A 12.6 kg air wrench gets dragged over concrete and knocked against painted truck wheels. Its aluminium motor housing needs a protective cover that a fitter can put on by hand before the rear handle is screwed on.

Datum: the cover's front edge on the tool axis, z rearward, y up.

- Housing from z = 4.5 to 78: a crowned square, 114 mm across in front and 116 mm at the rear. Corners have 8 mm radius about (±45, ±45) at the rear.
- Hammer case flange in front, ending at z = 4: the same square, 116 mm. A pad 57 mm wide stands out of it at -x.
- Handle flange behind, from z = 79.
- Exhaust: nine 9 mm holes underneath, at x = -12, 0, 12 and z = 31.5, 43.5, 55.5. They must stay open.
- Oil, grease and road dirt.
- 3,000 a year.

The cover has to stretch on, grip and take knocks in oil, so it is pressed in nitrile rubber. It is 78.5 mm long and sits between the case and the handle. A front lip, 4.5 mm long, laps over the case flange; behind it the inside steps in by 1 mm, a small undercut that the rubber gives way to.

The wall is 3.6 mm at the rear. Corners hit first, so they get the extra rubber: three ribs, 12 mm wide and 2.6 mm proud, over each upper corner, and a rail along each lower one that stands 4.8 mm out on the diagonal. The mould's four jaws open along these diagonals.

A 45 x 37 mm window underneath bares the exhaust holes, except the last half millimetre of the rear row. There is an equal window on top, and a shallow groove frames each side. A 61 mm notch clears the case's pad.

The model, in FreeCAD:

```python
"""Cover."""

import FreeCAD as App
import Part
from FreeCAD import Vector
from math import asin, cos, degrees, radians, sin, sqrt

X_COVER = 127
X_JOINT = 131
X_REAR = 205
GASKET = 0.5
REAR_GASKET = 1
X_HOUSING, X_HANDLE = X_JOINT + GASKET, X_REAR + REAR_GASKET
SQUARE, BOLT_AT, CORNER_R = 58, 45, 8
PAD_W = 58
HOUSING_TAPER = 1
COVER_L, COVER_LIP, COVER_WALL = X_HANDLE - GASKET - X_COVER, X_HOUSING - X_COVER, 3.6
WINDOW_AT, WINDOW_SIZE, PANEL_AT, PANEL_SIZE = 41, (45, 37), (42, 4), (56, 54)
RIBS_AT, RIB_W, RIB_H, RIB_FROM, RAIL_AT, RAIL_R = (13, 31, 49), 12, 2.6, (31, 47), 52, 6.5

X, Y = Vector(1, 0, 0), Vector(0, 1, 0)


def polar(r, angle):
    return r * cos(radians(angle)), r * sin(radians(angle))


def square(grow=0, z=0):
    """The crowned square, grown or shrunk all round."""
    crown = SQUARE - CORNER_R - BOLT_AT
    side_r = (BOLT_AT ** 2 + crown ** 2) / (2 * crown)
    dx, dy = polar(CORNER_R + grow, degrees(asin(BOLT_AT / side_r)))
    x, y, diagonal = BOLT_AT + dx, BOLT_AT + dy, BOLT_AT + (CORNER_R + grow) / sqrt(2)
    points = [(x, -y), (SQUARE + grow, 0), (x, y), (diagonal, diagonal), (y, x)]
    edges = []
    for _ in range(4):
        a, b, c, d, e = [Vector(px, py, z) for px, py in points]
        edges += [Part.Arc(a, b, c).toShape(), Part.Arc(c, d, e).toShape()]
        points = [(-py, px) for px, py in points]
    return Part.Wire(edges)


def prism(wire, height):
    return Part.Face(wire).extrude(Vector(0, 0, height))


def round_arcs(shape, r):
    """Fillet all the circular edges."""
    return shape.makeFillet(r, [e for e in shape.Edges if isinstance(e.Curve, Part.Circle)])


def rounded_box(size, centre, axis, r):
    """A box about its centre, with the edges along the axis filleted."""
    box = Part.makeBox(*size, centre - Vector(*size) * 0.5)
    return box.makeFillet(r, [e for e in box.Edges if abs(e.Curve.Direction.dot(axis)) > 0.9])


def cover_room():
    taper = Part.makeLoft([square(-HOUSING_TAPER, COVER_LIP), square(0, COVER_L)], True, True)
    return prism(square(), COVER_LIP).fuse(taper)


# three over each upper corner
outline = [
    Vector(RIB_FROM[0] - 6, SQUARE, 0),
    Vector(RIB_FROM[0] + 6, SQUARE + 10, 0),
    Vector(SQUARE + 10, SQUARE + 10, 0),
    Vector(SQUARE + 10, RIB_FROM[1] + 14, 0),
    Vector(SQUARE - 4, RIB_FROM[1] - 6, 0),
]
rib = prism(Part.makePolygon(outline + outline[:1]), RIB_W)
rib = round_arcs(rib.common(prism(square(COVER_WALL + RIB_H), RIB_W)), 1)
ribs = [rib, rib.mirror(Vector(0, 0, 0), X)]

# a groove round the field on each side
panel_centre = Vector(0, PANEL_AT[1], PANEL_AT[0])
panels = rounded_box((2 * (SQUARE + 10), *PANEL_SIZE), panel_centre, X, 8)
panels = panels.cut(rounded_box((2 * (SQUARE + 10), PANEL_SIZE[0] - 8, PANEL_SIZE[1] - 8), panel_centre, X, 4))
panels = panels.cut(prism(square(COVER_WALL - 1.3), COVER_L))

rail = round_arcs(Part.makeCylinder(RAIL_R, COVER_L - 5, Vector(-RAIL_AT, -RAIL_AT, 2.5)), 3)
rails = [rail, rail.mirror(Vector(0, 0, 0), X)]

p = round_arcs(prism(square(COVER_WALL), COVER_L), 2)
for z in RIBS_AT:
    for r in ribs:
        p = p.fuse(r.translated(Vector(0, 0, z)))
for r in rails:
    p = p.fuse(r)
p = p.cut(panels).cut(cover_room())

# a window above, the exhaust below
window = rounded_box((WINDOW_SIZE[0], 4 * SQUARE, WINDOW_SIZE[1]), Vector(0, 0, WINDOW_AT), Y, 4)
p = p.cut(window)

# notch for the case's pad
notch = Part.makeBox(20, PAD_W + 3, 2 * COVER_LIP, Vector(-SQUARE - 10, -(PAD_W + 3) / 2, -COVER_LIP))
p = p.cut(notch)

result = p.removeSplitter()
Part.show(result)
```
